The floor of a gate valve's vacuum box needs support from below, on the air side, where a long stretch beside the port would otherwise bow inward.

The floor is an 8 mm plate of 304L. The box is 430 mm wide outside, with 12 mm side walls. Take the port's axis as datum. The support belongs across the full width of the box, with its middle 295 mm from the datum. The next rib crosses the floor at 415 mm. Keep everything within 230 mm of the datum free, for the port's flange and the spanner on its bolts. Below the floor, 220 mm are free here, down to the vacuum chamber.

Air presses on the floor with 0.1 MPa; reckon that this part carries a strip 120 mm wide. It stays on for the machine's life, in a clean room, and gets the same surface treatment as the box. Ten a year.

Depth gives stiffness cheaply here, since there is room below the floor. I fold a shallow pan from 3 mm 304L sheet, 80 x 430 mm and 40 mm deep, and weld its edges to the floor. Pan and floor then work as one box section.

- **Load:** 0.101 MPa x 120 mm = 12 N/mm over the 406 mm between the walls. That bends it with 12 x 406² / 8 = 250 N m. With 80 mm of floor counted in, the section modulus is about 12 cm³, so the stress is about 21 MPa.
- **Width:** the two long sides stand 80 mm apart, so the beam can't tip over under load as a single thin web might. Its near side is 255 mm from the port's axis, clear of the flange and its bolts.
- **Ends:** folded up as well, under the box's side walls.
- **Corners:** notched 7.5 mm, so the bends don't meet and liquid from surface treatment can run out.

The same steel as the floor welds to it without trouble and needs no paint.

The part in CadQuery (millimetres):

```python
"""Valve beam, drawn about its own middle: x = 0 lies 295 from the port's axis, y runs across the box, and z = 0 is the beam's underside, 40 below the floor."""

import cadquery as cq

VALVE_W = 430


def folded(w, length, depth, t):
    """Sheet on z = 0 with a flange toward +z at each end of its width w, bent to an inside radius t."""
    inside = (
        cq.Workplane("XY", origin=(0, 0, t))
        .box(w - 2 * t, length, depth, centered=(True, True, False))
        .edges("|Y").edges("<Z").fillet(t)
    )
    return (
        cq.Workplane("XY")
        .box(w, length, depth, centered=(True, True, False))
        .edges("|Y").edges("<Z").fillet(2 * t)
        .cut(inside)
    )


def pan(w, h, depth, t):
    """A sheet on z = 0 with four flanges toward +z and relieved corners."""
    sides = folded(w, h - 5 * t, depth, t)
    ends = folded(h, w - 5 * t, depth, t).rotate((0, 0, 0), (0, 0, 1), 90)
    return sides.union(ends)


result = pan(80, VALVE_W, 40, 3)
```
